Dirt can clog the flat duct in the bottom of an emptying dock. This removable cover, reached from below, closes the clean-out opening.

Datum: the duct's floor surface, at the centre of the opening's large end; x along the dock, y to its back, in mm.

- Opening: the outline round two circles, radius 17.2 at (0, 0) and 13.2 at (120, −39).
- A flat seat surrounds it at z −8.6, with a 3 mm foam seal 4 wide that should be squeezed to 2.1.
- Two posts end at z −10.7, at (67, 2.5) and (53, −41.5), with pilots for 2.9 tapping screws.
- The dock's underside is at z −15.2, and nothing may stand below it. Screw heads are 2.4 high.
- Nothing inside the duct may catch hair.
- Suction of up to 20 kPa; mains parts are close by.
- 60,000 a year.

The duct's floor must run smoothly across the opening, so the hatch is a plug. Its crown rises to z 0, flush with the floor, about 0.3 mm clear of the edge.

A solid plug would sink and warp. I core it from below to walls and crown of 2 mm. One rib 1.4 mm thick stays along the middle of the hollow, as a grip for pulling the hatch out.

Round the plug lies a 2 mm flange, 4.7 mm wide, that carries the foam. It widens into two ears for the screws. The ears meet the posts, so the posts set the foam's squeeze, not the screwdriver. The screw heads end 0.1 mm inside the dock's underside. Suction draws the hatch inward and tightens the seal.

The material is ABS V0, because mains parts are near. The mould opens straight up and down, with no slides.

The model, in FreeCAD:

```python
"""Duct hatch. Its crown lies flush with the duct's floor, and the rib in it is a grip.

Drawn in the dock's own frame, with the axes the same way: the brief's datum is at (-105, 95, 17.2) here."""

import math
import FreeCAD as App
import Part
from FreeCAD import Vector

DRAFT = 0.6
CLEAR = {2.2: 2.5, 2.9: 3.3}
RISER = (-105, 95)
DUCT_Z = (15.8, 51.2)
CLEAN_OUT, DUCT_HATCH_Z, DUCT_HATCH_SCREWS = ((RISER, 17), ((15, 56), 13)), 6.5, [(-38, 97.5), (-52, 53.5)]


def polar(r, angle, at=(0, 0)):
    return at[0] + r * math.cos(math.radians(angle)), at[1] + r * math.sin(math.radians(angle))


def belt_line(circles, z, grow=0):
    """The outline that a band takes round circles (centre, radius), given anticlockwise."""
    circles = [(at, r + grow) for at, r in circles]
    runs = []
    for (a, ra), (b, rb) in zip(circles, circles[1:] + circles[:1]):
        out = math.degrees(math.atan2(b[1] - a[1], b[0] - a[0]) - math.acos((ra - rb) / math.dist(a, b)))
        runs.append((Vector(*polar(ra, out, a), z), Vector(*polar(rb, out, b), z), out))
    edges = []
    for (centre, r), before, run in zip(circles, runs[-1:] + runs[:-1], runs):
        middle = Vector(*polar(r, before[2] + (run[2] - before[2]) % 360 / 2, centre), z)
        edges.append(Part.Arc(before[1], middle, run[0]).toShape())
        edges.append(Part.LineSegment(run[0], run[1]).toShape())
    return Part.Wire(edges)


def prism(circles, start, end, draft=DRAFT):
    """The belt line round the circles drawn up along z; it narrows from start to end by the draft. Walls up to 3 high go without the usual draft."""
    height = end - start
    if height <= 3.001 and abs(draft) == DRAFT:
        return Part.Face(belt_line(circles, start)).extrude(Vector(0, 0, height))
    inset = height * math.tan(math.radians(draft))
    return Part.makeLoft([belt_line(circles, start), belt_line(circles, end, -inset)], True, True)


PAN_Z = DUCT_Z[0] - 0.6


def clean_out(grow=0):
    return [(at, r + grow) for at, r in CLEAN_OUT]


under, crown = DUCT_HATCH_Z - 2, PAN_Z + 2
(a, _), (b, _) = CLEAN_OUT

hatch = prism(clean_out(4.7), under, DUCT_HATCH_Z)
hatch = hatch.fuse(prism([(at, 4.5) for at in DUCT_HATCH_SCREWS], under, DUCT_HATCH_Z)).removeSplitter()
hatch = hatch.fuse(prism(clean_out(), DUCT_HATCH_Z, crown)).removeSplitter()

# The rib widens towards the crown
rib = prism([(a, 0.7), (b, 0.7)], under, crown - 2, -DRAFT) if DRAFT == 0 else Part.makeLoft(
    [belt_line([(a, 0.7), (b, 0.7)], under),
     belt_line([(a, 0.7), (b, 0.7)], crown - 2, (crown - 2 - under) * math.tan(math.radians(DRAFT)))], True, True)
hatch = hatch.cut(prism(clean_out(-2), under, crown - 2).cut(rib))

for x, y in DUCT_HATCH_SCREWS:
    hatch = hatch.cut(Part.makeCylinder(CLEAR[2.9] / 2, DUCT_HATCH_Z - under, Vector(x, y, under)))

result = hatch.removeSplitter()
Part.show(result)
```
